Inside each small rubber roller of an omni wheel, this bearing turns on a fixed steel pin 3 mm across, between two plastic spokes 20.5 mm apart. The rubber is 19 mm across in the middle and 19 mm long, centred between the spokes, and is moulded onto the part's outside. It bears up to 69 N while the roller runs at about 630 rpm, without regular oiling, in dry rooms; a year's production takes 36,000.

The bearing runs slowly under a light load. Over 3 × 20 mm the pressure is 69 / 60 = 1.2 MPa, and the bore slides round the pin at 0.1 m/s. Plain brass on steel is enough, and ball bearings are not needed.

I cut the bush from drawn brass tube and ream the bore to 3.1 mm, 0.1 mm over the pin. The outside is 6 mm, which leaves a 1.45 mm wall to stand the moulding pressure and 6.5 mm of rubber at the crown.

At 20 mm the bush is half a millimetre shorter than the gap, so it turns freely. It is also 1 mm longer than the rubber, so its ends run against the spokes and keep the rubber off them. The outer edges have a 0.2 mm chamfer.

The part in CadQuery (millimetres):

```python
"""Roller bush."""

import cadquery as cq

BUSH_D, BUSH_BORE, BUSH_L, BUSH_CHAMFER = 6, 3.1, 20, 0.2

result = (
    cq.Workplane("XY")
    .circle(BUSH_D / 2)
    .extrude(BUSH_L / 2, both=True)
    .faces("<Z or >Z")
    .edges()
    .chamfer(BUSH_CHAMFER)
    .faces(">Z")
    .workplane(origin=(0, 0, 0))
    .hole(BUSH_BORE)
)
```
